Chips must not pack round the two table screws of a clamping plate, so each screw head gets a cover; with 1,000 plates a year that makes 2,000. The seat is a bore 18 mm across and 6.2 mm deep, measured from the plate's ground top, with a tapered lead-in at the mouth. It ends on a narrow step just above the screw head, which is 16 mm across. Fixtures rest on the top face, so nothing may reach it. The cover is pushed in by thumb after the plate is bolted down, has to stay put under coolant and air jets, and must come out again without damage to the seat. It carries no other load.

A light plug with a seal is enough: aluminium 6061-T6, turned from bar and anodised red. It is 6 mm high, so it rests on the step and stays 0.2 mm below the top face. The 17.8 mm diameter leaves 0.1 mm a side in the seat.

A standard 15.5 × 1.5 mm O-ring both seals and holds it. The groove is 2 mm wide at mid-height with a 15.6 mm bottom, which leaves 1.2 mm for the 1.5 mm cord. That squeezes it by a fifth, and its friction keeps the cap in.

A sealed plug would trap air on the way in and give nothing to pull on. An M3 hole right through solves both: it vents the cap, and an M3 × 20 screw jacks the cap out. It has to be that long because it bears on the floor of the table screw's hex socket, about 11 mm below the cap's top.

The model, in CadQuery:

```python
"""Bolt cap. Origin in the middle of the underside, which rests on the step 6.2 mm below the plate's top."""

import cadquery as cq

PLAY = 0.1  # a side, in the seat
EDGE = 0.3  # broken edges
CAP_SEAT_D = 18
CAP_H = 6
CAP_D = CAP_SEAT_D - 2 * PLAY
PULLER_D = 3  # M3 right through: it vents the cap, and a screw jacks the cap out
GLAND_DEPTH = 1.2
GLAND_W = 2

gland = (
    cq.Workplane("XY", origin=(0, 0, CAP_H / 2))
    .circle(CAP_SEAT_D / 2)
    .circle(CAP_SEAT_D / 2 - GLAND_DEPTH)
    .extrude(GLAND_W / 2, both=True)
)

cap = (
    cq.Workplane("XY")
    .circle(CAP_D / 2)
    .extrude(CAP_H)
    .edges("%CIRCLE")
    .chamfer(EDGE)
    .cut(gland)
    .faces(">Z")
    .workplane(origin=(0, 0, CAP_H))
    .hole(PULLER_D)
)

result = cap
```
